- Covers the upper row of plug-in breakers in a rack power unit and keeps them from being pulled out. It stays on while breakers are changed.
- Datum: x from the centre line, y from the unit's front, z from the cover's top face.
- Breakers: tops at z -5. Each has a sprung barb, 10 mm wide, rising to z -3, with its front face at y 1.2. They span x ±216.
- An 80 N cable tug pulls a barb forward; a hand's push on a breaker lifts the cover with about 50 N.
- Two plastic partitions: top edges at z -1, pilot holes for ST2.2 screws at x -71.5 and 62.5, y 8 and 64.5.
- Sides: outer faces at x ±220, M3 threads at y 15 and 92, z -9.
- Rear cover: front edge at y 104, with two notches 86 mm wide, centred at x ±86, open to y 106.
- Seven adhesive labels go on top. Yearly need: 3,000.

The breakers' barbs need an edge to catch on, so the front of the sheet turns down into a lip. It ends at z -4.7, which overlaps a barb by 1.7 mm and clears the breakers by 0.3 mm. There is no front face, so breakers slide out beneath it.

A push on a breaker tries to lift this long lip in the middle, far from the side screws. Four countersunk screws into the partitions hold it down there. They are flush, since another unit may sit just above.

Side skirts take the M3 screws. At the back two 85 mm tongues fit the rear cover's notches and line up the seam. The top stays flat for the labels.

I make it from 1 mm DC01 steel: turret-punched, bent, and powder coated with bare screw seats for earthing.

CAD program (CadQuery, mm):

```python
"""Front cover. Top face at z = 0; the latches of the upper breakers catch behind its lip."""

import math

import cadquery as cq

W = 442
H = 177                                     # 4U
T = 1                                       # sheet
BEND = 2 * T                                # outside radius of every bend in it
SEAM = 104
TONGUE_W = 86
SKIRT = 15
FLOORS = [1, 43.5, 86, 131.5]               # top faces of base and decks
COVER_SCREWS = [(y, H - 9) for y in (15, 92, 125, 295)]
WIDE = 30
NARROW = 18.5
SLIM = 14
GAP = 7
USER_W = 3 * WIDE + 2 * NARROW
ROW_END = 216
USER_X = [SLIM - ROW_END, SLIM - ROW_END + USER_W + GAP]
LOWER, UPPER = FLOORS[2:]
ROW_H = UPPER - LOWER - T
UNIT_H = 40.5
RETAINER = ROW_H + T - UNIT_H - 0.3         # lip over each row, which the units' latches catch behind
PARTITION_X = [x + USER_W + GAP / 2 for x in USER_X]
PARTITION_SCREWS = (8, 64.5)
PARTITION_HEADS = [(x, y) for x in PARTITION_X for y in PARTITION_SCREWS]
SINK_D, SINK_HOLE = 4.4, 3                  # for ST2.2 screws, ISO 7050
CLEAR = {3: 3.4, 4: 4.5, 5: 5.5, 6: 6.6, 8: 9}
X, Y, Z = cq.Vector(1, 0, 0), cq.Vector(0, 1, 0), cq.Vector(0, 0, 1)


def flange(corner, out, turn, width, height, t=T):
    """A bend of radius t with its leg; corner is where the two outer faces meet."""
    k = 1 - math.sqrt(0.5)
    return (
        cq.Workplane(cq.Plane(corner, out, out.cross(turn)))
        .moveTo(-2 * t, t)
        .lineTo(-2 * t, 0)
        .threePointArc((-2 * t * k, 2 * t * k), (0, 2 * t))
        .lineTo(0, height)
        .lineTo(-t, height)
        .lineTo(-t, 2 * t)
        .threePointArc((-t - t * k, t + t * k), (-2 * t, t))
        .close()
        .extrude(width / 2, both=True)
    )


edge = W / 2 - BEND
y0, y1 = BEND + T, SEAM - 0.2               # ends of the skirts

p = (
    cq.Workplane("XY")
    .moveTo(0, (BEND + y1) / 2)
    .rect(2 * edge, y1 - BEND)
    .extrude(-T)
    .pushPoints([(-TONGUE_W, SEAM), (TONGUE_W, SEAM)])
    .rect(TONGUE_W - 1, 2 * BEND - 0.6)
    .extrude(-T)
    .pushPoints(PARTITION_HEADS)
    .cskHole(SINK_HOLE, SINK_D, 90)
)

for s in (-1, 1):
    p = p.union(flange((s * W / 2, (y0 + y1) / 2, 0), X * s, -Z, y1 - y0, SKIRT))

screws = (
    cq.Workplane("YZ")
    .pushPoints([(y, z - H) for y, z in COVER_SCREWS if y0 < y < y1])
    .circle(CLEAR[3] / 2)
    .extrude(W / 2 + T, both=True)
)
p = p.cut(screws)

result = p.union(flange((0, 0, 0), -Y, -Z, 2 * edge, RETAINER))
```
